At the wrist of an underwater arm, thin oil tubes and wires lie in open slots in the outer faces of the titanium side plates. Close these slots against knocks, so that the crew can still get in with a hex key.

Datum: the axis of the joint's shaft, with x along the slot. The largest slot is 45 mm wide round the shaft and narrows to 34 mm, with a round end centred at x = 95 mm. The shaft's end lies flush with the plate. Tapped M4 holes, 9.5 mm deep, are at (−28, 0), (70, 23) and (70, −23) mm.

The plate's flat face reaches 44 mm from the axis at the shaft. Whatever goes on top should stand out as little as possible, as the arm works in tight places. Allow for the arm leaning on wreckage with 65 kg. Sixteen a year.

A flat plate is enough, since nothing underneath stands above the face. Stainless 316 sheet needs no paint and can be laser-cut in one go, holes included.

The outline wraps a 34 mm radius round the shaft and a 25 mm radius at the far end. It laps the slot by 11.5 mm and 8 mm, stays inside the 44 mm flat face, and has no corner to catch a rope.

The thickness is 1.9 mm. Just past the shaft the slot is about 41 mm wide. There 640 N in the middle, spread over some 50 mm of length, gives a bending stress of about 220 MPa. That is a little over the 205 MPa yield, so the cover may take a slight dent but still bridges the slot. Thicker sheet would stand out further.

Three 4.5 mm holes take the M4 screws, whose heads stand 4 mm above the plate. One lies behind the shaft and two beside the slot.

The part in CadQuery (millimetres):

```python
"""Slot cover."""

import math
import cadquery as cq

METRIC = {4: (0.7, 3.3, 4.5, 8.2, 7, 3)}
SLOT_COVER, SLOT_COVER_T, SLOT_SCREWS = ((0, 0, 34), (95, 0, 25)), 1.9, ((-28, 0), (70, -23), (70, 23))


def belt(circles):
    """The outline that a belt takes round circles."""
    (x0, y0, r0), (x1, y1, r1) = circles
    angle = math.acos((r0 - r1) / (x1 - x0))
    c, s = math.cos(angle), math.sin(angle)
    return (
        cq.Workplane("XY")
        .moveTo(x0 + r0 * c, y0 + r0 * s)
        .threePointArc((x0 - r0, y0), (x0 + r0 * c, y0 - r0 * s))
        .lineTo(x1 + r1 * c, y1 - r1 * s)
        .threePointArc((x1 + r1, y1), (x1 + r1 * c, y1 + r1 * s))
        .close()
    )


cover = (
    belt(SLOT_COVER)
    .extrude(SLOT_COVER_T)
    .faces(">Z")
    .workplane(origin=(0, 0, 0))
    .pushPoints(SLOT_SCREWS)
    .hole(METRIC[4][2])
)

result = cover
```
